- Holds a drone's GPS and compass case well above its power wiring.
- The lower socket and the case each have a 5.3 mm bore. Their seats are 143.8 mm apart on one vertical axis.
- Each has a 1.6 mm cross hole, 4 mm from its seat and on the nose side, for a 1.5 mm pin. Both pins must line up, or the compass reads a false heading.
- The GPS lead, 2.5 mm in diameter, runs down inside.
- A 10 N sideways knock on the case's top edge acts 127 mm above the lower socket's mouth.
- The mast must not disturb the compass.
- Sun and drizzle; 50 a year.

A steel tube would disturb the compass, so I use an aluminium one, sawn to 143.8 mm and anodised.

A 5 mm outside diameter leaves 0.15 mm a side in the bores for glue. A 1 mm wall leaves a 3 mm bore, enough for the 2.5 mm lead.

The knock gives 10 × 127 = 1,270 N mm at the socket's mouth. The section modulus is 10.7 mm³, so the stress is about 119 MPa. 7075-T6 yields near 500, which leaves plenty for rougher handling.

Two 1.6 mm holes, 4 mm from the ends, pass through one wall only. They are drilled in one jig, so that they lie in line and the compass keeps its heading. They sit inside the sockets, away from the most stressed section.

The part in build123d (millimetres):

```python
"""Mast."""

from build123d import *

ARM_Z = 276
SHEET = 1.2
CENTRE_GAP = 30
UPPER_Z = ARM_Z + CENTRE_GAP / 2
UPPER_TOP = UPPER_Z + SHEET
MAST_D = 5
MAST_WALL = 1
MAST_PIN_HOLE = 1.6
MAST_PIN_IN = 4
GPS_Z = 438
SOCKET_D = 11
SOCKET_FLOOR = 2
MAST_Z = UPPER_TOP + SOCKET_FLOOR
MAST_PINS = (MAST_Z + MAST_PIN_IN, GPS_Z - MAST_PIN_IN)
UP = (Align.CENTER, Align.CENTER, Align.MIN)


def ring(bore, outside, height):
    with BuildPart() as part:
        with BuildSketch():
            Circle(outside / 2)
            Circle(bore / 2, mode=Mode.SUBTRACT)
        extrude(amount=height)
    return part.part


def pin_hole(z):
    """The room of a mast pin, from the axis toward the nose."""
    with BuildPart() as hole:
        with Locations(Pos(0, 0, z) * Rot(0, 90, 0)):
            Cylinder(MAST_PIN_HOLE / 2, SOCKET_D, align=UP)
    return hole.part


tube, holes = ring(MAST_D - 2 * MAST_WALL, MAST_D, GPS_Z - MAST_Z), [pin_hole(z - MAST_Z) for z in MAST_PINS]
with BuildPart() as mast:
    add(tube)
    add(holes, mode=Mode.SUBTRACT)

result = mast.part
```
